Between a fan's rear ball bearing and the retaining clip on its shaft goes one spacer; 500,000 are needed a year. Datum: the bearing's rear face.

- Shaft: 1.99 mm across.
- Bearing: the inner ring turns and is 2.9 mm outside. The outer ring stands still and is 4.3 mm inside. The shield between them lies 0.2 mm below the face.
- Clip: 4 mm across, turning with the shaft. It must stay at least 0.25 mm from the plane of the outer ring.
- Load: 2 to 3 N along the axis, steady, at 18,000 rpm.
- The spacer must touch no part of the bearing that stands still, and shed no burrs into it.

The clip is nearly as wide as the gap inside the standing ring, so it needs to be held off the bearing by something narrower. A flat washer does that.

It is 0.3 mm thick, which puts the clip 0.3 mm from the outer ring's plane and 0.5 mm from the shield. The bore of 2.1 mm slips over the shaft with 0.055 mm a side. The outside is 3.4 mm: it covers the whole width of the inner ring beyond the bore, stays 0.45 mm inside the outer ring, and passes over the sunken shield without touching. The web is then 0.65 mm wide, over twice the thickness, and blanks cleanly.

The load is light: 3 N on the 3.1 mm² that bear on the inner ring is about 1 MPa. Hard stainless strip, type 301, stays flat and doesn't rust. A progressive die pierces and blanks it, and tumbling takes off the burrs.

The part in CadQuery (millimetres):

```python
"""Shim."""

import cadquery as cq

SHIM_BORE, SHIM_D, SHIM_T = 2.1, 3.4, 0.3  # keeps the clip off the standing outer ring

result = cq.Workplane("XY").circle(SHIM_D / 2).circle(SHIM_BORE / 2).extrude(SHIM_T)
```
